A short link joins a motor's crank to a fixed bar and so tilts a humanoid robot's trunk; there is one on each side, 400 a year in all. At both ends it holds a bought spherical bearing with an outer ring 19 mm across and 6 mm wide, to be pressed in. The centres are 66 mm apart. Each bearing's ball is 17 mm wide, so the crank or bar begins 8.5 mm from the link's middle plane. The bar is 12 mm across and in line with the pin; the crank's end is rounded, 17 mm wide, and its arm runs off roughly square to the link. The link may tilt by 25° on the balls. It carries 1.1 kN in push and pull, reversing with every sway of the trunk, in dry rooms.

Stress is low here; room to tilt and a firm press fit decide the shape. The link is a flat plate, 7 mm thick, so the 6 mm rings lie fully inside it. The eyes are 25 mm across, which leaves a 3 mm wall round each ring. At 25° the eye's rim reaches 12.5 x sin 25° + 3.5 x cos 25° = 8.45 mm along the pin, just short of the neighbour at 8.5. The web swings out further, but where it passes 8.5 mm it is already 9.9 mm from the pin's axis, outside the bar's 6 mm and the crank end's 8.5 mm.

Across an eye the load runs through 2 x 3 x 7 = 42 mm², or 26 MPa. The web between is 11 mm wide and sees 14 MPa, with 9 mm rounds into the eyes.

I choose 7075-T6 because the thin eyes must grip the steel rings without yielding. The plate is milled from two sides and both seats are bored, which holds their distance. At 19.00 mm, the ring's own size, the seats would give no press at all. So they are bored to 19 N7, which is 18.972 to 18.993 mm, and drawn at 18.98 mm.

CAD program (CadQuery, mm):

```python
"""Waist link."""

import cadquery as cq

LINK_TOP_Z = 1134
BAR_Z = 1068
RACE_D = 19
EYE_D = 24
EYE_T = 7
PRESS = 0.02      # on the diameter: the seats are 19 N7, 18.972 to 18.993

long = LINK_TOP_Z - BAR_Z
eyes = [(0, 0), (0, long)]

bar = cq.Workplane("XY").center(0, long / 2).rect(11, long).extrude(EYE_T / 2, both=True)

result = (
    cq.Workplane("XY")
    .pushPoints(eyes)
    .circle((EYE_D + 1) / 2)
    .extrude(EYE_T / 2, both=True)
    .union(bar)
    # the corners where the bar meets the eyes
    .edges("|Z")
    .edges(cq.selectors.BoxSelector((-6, 1, -EYE_T), (6, long - 1, EYE_T)))
    .fillet(9)
    .faces(">Z")
    .workplane(origin=(0, 0, 0))
    .pushPoints(eyes)
    .hole(RACE_D - PRESS)
)
```
